Inside three joints of a robot arm, a cable harness runs across a flat floor and then turns down through a hole at the joint's axis. It must be held just before that turn, so that the joint's motion never tugs at the plug behind.

The harness is 6 mm thick in one joint and 4 mm in the other two, and mustn't bend tighter than three times its thickness. The floor offers two M3 threads, 9 mm apart across the cable. A cover leaves 25 mm above the floor. The harness is fixed with an ordinary cable tie, 2.5 mm wide and 1 mm thick, which must not slip off. Reckon with a pull of 20 N along the cable. Yearly need: 600.

The bend sets the height. A 6 mm cable needs an 18 mm radius, so its middle should lie 18 mm above the floor and its underside 15 mm. A step-shaped strip does this: a foot with two 3.4 mm holes, an upright, and a tongue at 15 mm that points along the cable. With the cable on top it reaches 21 mm, under the cover's 25.

It is cut from 1.2 mm steel, 18 mm wide, and bent twice. A pull of 20 N acts 16.8 mm above the foot, which gives 20 × 16.8 / 4.32 = 78 MPa in the upright. DC01 carries that and bends without cracking at an inner radius of 1.2 mm.

The tie passes through two closed slots, 3 × 2 mm, round the 4 mm bridge between them, so it can't slide off the end. The tongue's corners are rounded to 3 mm, to spare the cable. Zinc plating keeps off rust.

CAD program (CadQuery, mm):

```python
"""Cable bracket. The harness is tied down on its tongue."""

import cadquery as cq

CLEARANCE = {2: 2.4, 2.5: 2.9, 3: 3.4, 4: 4.5, 5: 5.5, 6: 6.6}
BRACKET_W, BRACKET_T, BRACKET_FOOT, BRACKET_TOP, BRACKET_TONGUE, BRACKET_CORNER = 18, 1.2, 11.5, 15, 13, 3
BRACKET_SCREWS = [(-7, 4.5), (-7, -4.5)]
BRACKET_TIE, BRACKET_BRIDGE, BRACKET_SLOT = 8.5, 4, (3, 2)  # along the tongue, a tie goes through two closed slots and round the bridge between them


def tie_slots(along):
    return (
        cq.Workplane("XY", origin=(along, 0, BRACKET_TOP - BRACKET_T))
        .rarray(1, BRACKET_BRIDGE + BRACKET_SLOT[1], 1, 2)
        .rect(*BRACKET_SLOT)
        .extrude(2 * BRACKET_T)
        .edges("|Z")
        .fillet(0.2)
    )


def bent_strip(corners, bends):
    """A bracket with the holes in its foot; bends are pairs of an inner and an outer corner."""
    strip = (
        cq.Workplane("XZ")
        .polyline([(0, BRACKET_T), (-BRACKET_FOOT, BRACKET_T), (-BRACKET_FOOT, 0), (BRACKET_T, 0), *corners])
        .close()
        .extrude(BRACKET_W / 2, both=True)
    )
    for inner, outer in [((0, BRACKET_T), (BRACKET_T, 0)), *bends]:
        strip = strip.edges(cq.selectors.NearestToPointSelector((inner[0], 0, inner[1]))).fillet(BRACKET_T)
        strip = strip.edges(cq.selectors.NearestToPointSelector((outer[0], 0, outer[1]))).fillet(2 * BRACKET_T)
    screws = cq.Workplane("XY").pushPoints(BRACKET_SCREWS).circle(CLEARANCE[3] / 2).extrude(BRACKET_T)
    return strip.cut(screws)


inner, outer = (BRACKET_T, BRACKET_TOP - BRACKET_T), (0, BRACKET_TOP)
bracket = (
    bent_strip([inner, (BRACKET_TONGUE, inner[1]), (BRACKET_TONGUE, BRACKET_TOP), outer], [(inner, outer)])
    .edges(">X and |Z")
    .fillet(BRACKET_CORNER)
    .cut(tie_slots(BRACKET_TIE))
)

result = bracket
```
